- Job: on the right side of a floor sweeping robot, hold up the shelf on which its dirt bin slides in from behind.
- Datum: the floor under the middle of the axle; x rearward, y right, z up.
- Steel floor plate above: underside at z 112, ending at x 32.
- Steel cross frame in front: rear face at x −95, reaching down to z 16.
- Shelf: 3 thick, top at z 64, outer edge at y 244, level from x −95 to 245. Behind that its end slopes down, to z 45 at x 304, to pick up the bin.
- Bin: its side runs at y 240 as far back as x 88. Behind that, its wings reach outward over everything at z 64.
- A wheel mount begins at y 280.
- Load: at worst the full bin's 235 N on this side alone, at x 240.
- The robot takes 1 in 15 ramps, whose foot may lie under the axle.
- 100 a year, in dusty halls.

The shelf's level part reaches 213 mm behind the last of the floor plate, so this part is a cantilever. A flat 3 mm plate of S235 on edge does it. It is laser-cut without a fold, and welded along its top edge to the floor plate and along its front edge to the cross frame.

Behind x 76 the plate stands from z 20 to z 63. That section governs: 235 N × 164 mm / (3 × 43² / 6 mm³) = 42 MPa. The top edge stays 1 mm under the shelf's face, so the bin's wings touch only the shelf. From x 76, 12 mm ahead of the wings, the edge climbs to the floor plate at x 32.

On a ramp the ground comes up 15 mm at x 220, which leaves 5 mm under the lower edge. The last 20 mm of that edge rise by 10, as this corner comes nearest to the ground.

The part in CadQuery (millimetres):

```python
"""Right rail."""

import cadquery as cq

PLATE_T = 3
FLOOR_Z = 112
EAR_X = 32
RAIL_Y, RAIL_X, RAIL_Z = 244, 240, 20
LEDGE_Z = 64
MOUTH_X = -95
TUB_EDGE = 8
WING_X = 88

top = LEDGE_Z - 1

rail = (
    cq.Workplane("XZ", origin=(0, RAIL_Y, 0))
    .polyline([
        (MOUTH_X, RAIL_Z),
        (RAIL_X - 20, RAIL_Z),
        (RAIL_X, RAIL_Z + 10),
        (RAIL_X, top),
        (WING_X - TUB_EDGE - 4, top),
        (EAR_X, FLOOR_Z),
        (MOUTH_X, FLOOR_Z),
    ])
    .close()
    .extrude(-PLATE_T)
)

result = rail
```
